Design the underside of a freezer cabinet's outer shell. The shell is 1,030 mm wide and 820 mm deep, with 1 mm side walls whose front edges turn in 40 mm and rear edges 20 mm. The back wall lies just inside those rear edges and has screw holes 12 mm above the underside, at the centre and 400 mm to each side. The liner enters from below, so this piece closes the shell last, before foam is poured. Measured from the centre and back from the front face, refrigerant tubes up to 9.5 mm pass at (-300, 755), (15, 750), (-60, 60) and (-200, 60), and 12 mm conduits at (465, 230) and (-440, 140). Four M6 bolts from the machine bay below pull at (±493, 91.5) and (±493, 671.5), and an earth wire joins at (450, 130). The painted shell must be earthed through this piece.

Because it goes in last, this panel is a shallow tray that slides up between the side walls. It is 1,028 mm wide, with 20 mm laps at the sides and rear. The front turns up 40 mm to continue the shell's front frame, and stops 0.5 mm short of the side walls' own flanges.

The material is 1 mm galvanised steel, laser-cut and folded. It stays unpainted, so an earth stud makes metal contact. Three screws through 4.5 mm holes in the rear lap cut through the paint of the back wall and earth the shell.

A 1 mm sheet cannot hold an M6 thread, so the four bolt holes are 8.7 mm for self-clinching nuts. Tube holes are 14 mm. That gives even the 9.5 mm tubes over 2 mm all round when the panel is threaded over four hanging ends, and tape closes the gap before foaming. The conduit holes are 12.4 mm and hold the conduits in place while the foam rises.

CAD program (CadQuery, mm):

```python
"""Bottom panel. The origin is the middle of its underside; x runs to the back, y to the left seen from the front, z up."""

from math import degrees
import cadquery as cq

WIDTH = 1030
DEPTH = 820
SKIN, LAP = 1, 20
EDGE_BREAK = 0.2  # on the panels' cut edges that a hand meets
FLANGE = 40
SIDE = WIDTH / 2
DECK_FRONT = -55
FRAME_T = 2
DECK_Y = (DEPTH - FRAME_T + DECK_FRONT) / 2
CONDUIT = (12, 1, 30)
CONDUIT_HOLE = CONDUIT[0] + 0.4
ACCUMULATOR, DRIER = (40, 750), (-200, 60)
RISER = (-300, 755)
LOOP_IN = (-60, 60)
ACC_IN = (-25, 0)


def corners(x, y):
    return [(i * x, j * y) for i in (-1, 1) for j in (-1, 1)]


EARTH = (450, 130)
CABLE_X, CABLE_Y, PROBE_X = 465, 230, -440
GROMMET = (CABLE_X, CABLE_Y)
PROBE_SEAL = (PROBE_X, 140)
SHELL_SCREWS = [(x, 12) for x in (-400, 0, 400)]  # they cut through the paint and earth the shell
CABINET_BOLTS = [(x, DECK_Y + y) for x, y in corners(SIDE - 22, 290)]
TAIL = (ACCUMULATOR[0] + ACC_IN[0], ACCUMULATOR[1] + ACC_IN[1])


def on_panel(*spots):
    """Spots of the cabinet's plan, in the panel's own frame."""
    return [(y - DEPTH / 2, -x) for x, y in spots]


def flange(edge, height, length, t, turn):
    """A flange bent up from the flat's edge, at an inside radius of t, turned about z to its side."""
    return (
        cq.Workplane("XZ")
        .moveTo(edge - 1, 0)
        .lineTo(edge, 0)
        .tangentArcPoint((edge + 2 * t, 2 * t), relative=False)
        .lineTo(edge + 2 * t, height)
        .lineTo(edge + t, height)
        .lineTo(edge + t, 2 * t)
        .tangentArcPoint((edge, t), relative=False)
        .lineTo(edge - 1, t)
        .close()
        .extrude(length / 2, both=True)
        .rotate((0, 0, 0), (0, 0, 1), turn)
    )


def run_along(edge):
    """A square section run along a straight edge, or round a bend to just short of its flats."""
    if edge.geomType() == "LINE":
        start, end = edge.positionAt(0), edge.positionAt(1)
        plane = cq.Plane(start, normal=end - start)
        return cq.Workplane(plane).polygon(4, 2 * EDGE_BREAK).extrude(edge.Length()).val()
    center, radius = edge.arcCenter(), edge.radius()
    start, end = edge.positionAt(0.06), edge.positionAt(0.94)
    spoke = start - center
    axis = spoke.cross(end - center)
    angle = degrees(0.88 * edge.Length() / radius)
    return (
        cq.Workplane(cq.Plane(start, spoke, axis.cross(spoke)))
        .polygon(4, 2 * EDGE_BREAK)
        .revolve(angle, (-radius, 0), (-radius, -1))
        .val()
    )


def break_edges(sheet, t):
    """Breaks a sheet's cut edges on both faces, all but those of round holes."""
    rims = (
        sheet.faces("%PLANE")
        .filter(lambda face: 2 * face.Area() < t * sum(edge.Length() for edge in face.Edges()))
        .edges()
        .filter(lambda edge: edge.Length() > 1.1 * t)
    )
    return cq.Workplane(obj=sheet.val().cut(*[run_along(edge) for edge in rims.vals()]).clean())


def end_panel():
    x, y = DEPTH / 2 - 2 * SKIN, WIDTH / 2 - 3 * SKIN
    return (
        cq.Workplane("XY")
        .box(2 * x, 2 * y, SKIN, centered=(True, True, False))
        .union(flange(x, LAP, 2 * (y - LAP + 2.5), SKIN, 0))
        .union(flange(y, LAP, 2 * x, SKIN, 90))
        .union(flange(x, FLANGE, 2 * (y - FLANGE + 2.5), SKIN, 180))
        .union(flange(y, LAP, 2 * x, SKIN, 270))
    )


def make_bottom_panel():
    panel = (
        end_panel()
        .copyWorkplane(cq.Workplane("XY", origin=(0, 0, SKIN)))
        .pushPoints(on_panel(*CABINET_BOLTS))
        .hole(8.7)
        .pushPoints(on_panel(RISER, TAIL, LOOP_IN, DRIER))
        .hole(14)
        .pushPoints(on_panel(GROMMET, PROBE_SEAL))
        .hole(CONDUIT_HOLE)
        .pushPoints(on_panel(EARTH))
        .hole(4)
        .copyWorkplane(cq.Workplane("YZ", origin=(DEPTH / 2, 0, 0)))
        .pushPoints(SHELL_SCREWS)
        .hole(4.5, 7)
    )
    return break_edges(panel, SKIN)


result = make_bottom_panel()
```
